- Closes the front of a small quadcopter's body and frames its two headlights. 100,000 a year.
- Datum: centreline, on the parting plane of the upper and lower shells, level with two locating spigots. x runs across, y toward the tail.
- The shells end at a curved seam: y −3.4 mm in the middle, +4.1 mm at x ±27. Their skin there is about 52 mm wide and rises 7 mm above the datum. Its underside lies about 1.6 mm below it within x ±8, and 4.6 mm below outside x ±14.
- The shells leave a 1.2 mm gap round the spigots, which are 3.6 mm across at x ±5, y 0.
- Two clear lenses, 10.94 x 5.54 mm with 2.37 mm corners, sit at x ±17.4, 0.8 mm above the datum.
- It can be knocked against walls. Dry air, 0 to 40 °C.

The bezel has to carry on the body's skin, hold two lenses and stay on without a visible screw. I mould it in ABS, which takes knocks, with walls of about 1.5 mm.

The mould opens fore and aft, so the face and both lamp windows form along the draw. The front follows a curve 5 mm ahead of the seam. Each window is 11 x 5.6 mm, which leaves 0.03 mm a side for glue. A panel sunk 0.4 mm takes in both lamps, and leaves the face 1.1 mm thick there.

A tab 16 mm wide reaches back into the gap between the shells. It tapers from 1.2 to 1.0 mm for draft. From the face to the seam a backing joins it to the skin of the underside, about 2.7 mm thick in all, so a knock would bend it at the seam, where it is 1.1 mm. The thick part is nearly twice the wall, and may leave a slight sink mark on the underside, and a plainer one on the face, which is only 1.1 mm thick in front of it. Its two 3.7 mm eyes drop over the 3.6 mm spigots. They lie across the draw, so two sliding pins form them.

The part in build123d (millimetres):

```python
"""Nose bezel, in the craft's coordinates: the brief's datum is at (0, -64.6, 47.5)."""

import functools
import math
from build123d import *

WALL = 1.2
DRAFT = 1
FIT = 0.1
SPLIT = 47.5
WAIST, CROWN, BEVEL = 19, 1.1, (1.2, 1.8)
SPINE = [(-76, 50.6, 17), (-68, 54.7, 17.1), (-56, 59.4, 17.3), (-43, 62.8, 17.4), (-22, 66, 17.5), (7, 67.2, 17.2), (35, 66, 16.5), (60, 63.2, 15.8)]  # y, top, half width
SHOULDER = [(-76, 21.2, 49.6, 44.4), (-68, 23, 52.2, 43.4), (-56, 26, 56, 41.8), (-43, 28.6, 59.2, 40.6), (-28, 29, 61.2, 40.6), (-12, 28, 62.4, 40.6)]  # y, x and z of its edge, underside
SHOULDER_ROOT, SHOULDER_STEP, CHINE = 17.6, 0.5, 2
SHOULDER_PLAN = [(32, -80), (32, -25.5), (17, -14)]
SEAM, NOSE, NOSE_HALF = (-68, -60.5), (-73, -65.5), 27  # arcs: y in the middle and at NOSE_HALF
NOSE_ARCH = [(8.5, 45.8), (14.5, 42)]
TAIL_PLAN = [(24, -80), (24, 50), (15, 57), (6, 58)]
CHIN_FRONT = -62.5
NOSE_PEG = (5, -64.6)
SPIGOT = 3.6
EYE = 6.0
LAMP_AT = (17.4, 48.3)
LAMP = (11, 5.6)
FACE_PANEL, FACE_DEPTH, LAMP_FRAME = [(8.6, 46.8), (12.6, 45.1), (17, 45.1), (17, 51.3), (8.6, 50.9)], 0.4, 0.5


def tan(degrees):
    return math.tan(math.radians(degrees))


def both_sides(half):
    """A plan outline from its +x half."""
    return [*half, *[(-x, y) for x, y in reversed(half)]]


def inset(points, by):
    """An anticlockwise outline with every side moved inward."""
    corners, moved = [Vector(*p) for p in points], []
    for before, corner, after in zip(corners[-1:] + corners, corners, corners[1:] + corners[:1]):
        a, b = (Vector(0, 0, 1).cross(side.normalized()) for side in (corner - before, after - corner))
        moved.append(tuple(corner + (a + b) * (by / (1 + a.dot(b))))[:2])
    return moved


def box_plan(x0, x1, y0, y1):
    return [(x0, y0), (x1, y0), (x1, y1), (x0, y1)]


def tiers(points, levels, plane=Plane.XY):
    """A faceted solid through one outline at several levels (height, inset)."""
    rings = [[(x, y, z) for x, y in inset(points, by)] for z, by in levels]
    sides = [(low[k - 1], low[k], high[k], high[k - 1]) for low, high in zip(rings, rings[1:]) for k in range(len(points))]
    return plane * Solid(Shell([Face(Wire.make_polygon(corners)) for corners in (rings[0], *sides, rings[-1])]))


def prism(points, z0, z1, draft=DRAFT, plane=Plane.XY):
    """The outline at z0, narrowing toward z1."""
    return tiers(points, [(z0, 0), (z1, abs(z1 - z0) * tan(draft))], plane)


def peg(x, y, d, z0, z1, draft=DRAFT / 2, plane=Plane.XY):
    """A round boss or core pin of diameter d at z0, narrowing toward z1."""
    foot, height = Plane((x, y, z0), x_dir=(1, 0, 0), z_dir=(0, 0, z1 - z0)), abs(z1 - z0)
    return plane * (Solid.make_cone(d / 2, d / 2 - height * tan(draft), height, foot) if draft else Solid.make_cylinder(d / 2, height, foot))


def mirrored(solid):
    return [solid, solid.mirror(Plane.YZ)]


def spine_top(y):
    rows = [(a, b) for a, b in zip(SPINE, SPINE[1:]) if b[0] >= y]
    (y0, z0, _), (y1, z1, _) = rows[0]
    return z0 + (z1 - z0) * (y - y0) / (y1 - y0)


@functools.cache
def spine(w):
    sections = []
    for y, top, half in SPINE:
        edge, top = (half - 0.5 * w, y, top - CROWN - 1.03 * w), top - 1.05 * w
        right = [edge, (half + BEVEL[0] - w, y, edge[2] - BEVEL[1] + 0.7 * w), (WAIST - w, y, SPLIT - 1.5)]
        left = [(-x, y, z) for x, y, z in reversed(right)]
        sections.append(Wire([Edge.make_three_point_arc(left[-1], (0, y, top), edge), *Wire.make_polygon(right + left, close=False).edges()]))
    return Solid.make_loft(sections) & prism(inset(both_sides(TAIL_PLAN), w + 1), SPLIT - 3, 70, 4)


@functools.cache
def shoulder(w):
    sections = []
    for y, x, z, under in SHOULDER:
        root = spine_top(y) - CROWN - SHOULDER_STEP
        root += (root - z) / (x - SHOULDER_ROOT) * 2
        side = x + BEVEL[0] - w
        right = [(side - CHINE + 0.7 * w, under + w), (side, under + CHINE + 0.5 * w), (side + 0.25, max(SPLIT - 0.4, under + CHINE + 1)),
                 (side, max(z - BEVEL[1] - 0.4 * w, SPLIT + 0.2)), (x - 0.6 * w, z - 0.9 * w), (SHOULDER_ROOT - 2, root - 1.12 * w)]
        sections.append(Wire.make_polygon([(px, y, pz) for px, pz in both_sides(right)]))
    plan = inset(both_sides(SHOULDER_PLAN), w)
    return Solid.make_loft(sections) & tiers(plan, [(SPLIT - 12, 0.4), (SPLIT, 0), (SPLIT + 24, 0.8)])


def nose_arch(w):
    """The lift in the middle of the nose's underside."""
    (top_x, top_z), (foot_x, foot_z) = NOSE_ARCH
    outline = inset(both_sides([(foot_x + 3, foot_z - 2), (top_x, top_z)]), -w)
    return prism(outline, -CHIN_FRONT + 0.4 - w, 80, -DRAFT, Plane.XZ)


def ahead_of(arc, back=0.0, draft=0.0):
    """All that lies ahead of an arc across the nose, moved back by so much."""
    middle, corner = arc
    radius = (NOSE_HALF**2 + (corner - middle) ** 2) / (2 * (corner - middle))
    drum = [peg(0, middle + radius, 2 * (radius - back), SPLIT, SPLIT + way * 30, draft) for way in (1, -1)] if draft else [peg(0, middle + radius, 2 * (radius - back), SPLIT - 30, SPLIT + 30, 0)]
    return prism(box_plan(-36, 36, -90, -50), SPLIT - 25, SPLIT + 25, 0).cut(*drum)


@functools.cache
def nose_body(w):
    with BuildPart() as part:
        add([spine(w), shoulder(w)])
        add([nose_arch(w), ahead_of(NOSE, w), prism(box_plan(-40, 40, SEAM[1] + 3, 70), 30, 75, 0)], mode=Mode.SUBTRACT)
    return part.part


def lamp_window(x, grow, y0, y1, draft=0):
    with BuildPart() as part:
        with BuildSketch(Plane.XZ.offset(-y0)):
            with Locations((x, LAMP_AT[1])):
                RectangleRounded(LAMP[0] + 2 * grow, LAMP[1] + 2 * grow, 2.4 + grow)
        extrude(amount=y0 - y1, taper=draft)
    return part.part


with BuildPart() as bezel:
    add(nose_body(0) - nose_body(WALL + 0.3))
    add(ahead_of(SEAM, 0), mode=Mode.INTERSECT)

    # a sunk panel takes in both headlights and follows the arch, which leaves a rim all round the face
    panel = prism(both_sides(FACE_PANEL), 60, 80, 0, Plane.XZ).fuse(*[lamp_window(side * LAMP_AT[0], LAMP_FRAME, -60, -80) for side in (1, -1)])
    add(panel & ahead_of(NOSE, FACE_DEPTH), mode=Mode.SUBTRACT)

    # a tab that lies between the shells with 0.1 to 0.2 mm of play, on their two spigots
    x, y = NOSE_PEG
    add(prism(box_plan(-x - EYE / 2, x + EYE / 2, SPLIT, SPLIT + WALL), -NOSE[0], -y - EYE / 2 + FIT, DRAFT / 2, Plane.XZ) - ahead_of(NOSE, 0.8))
    add(prism(box_plan(-x - EYE / 2, x + EYE / 2, NOSE[0], y), SPLIT - 0.8, SPLIT + 0.4, 0) & ahead_of(SEAM) - ahead_of(NOSE, 0.8))
    add(mirrored(peg(x, y, SPIGOT + FIT, SPLIT - 0.1, SPLIT + 2, 0)), mode=Mode.SUBTRACT)
    add([lamp_window(side * LAMP_AT[0], 0, -63.5, -80) for side in (1, -1)], mode=Mode.SUBTRACT)

result = bezel.part
```
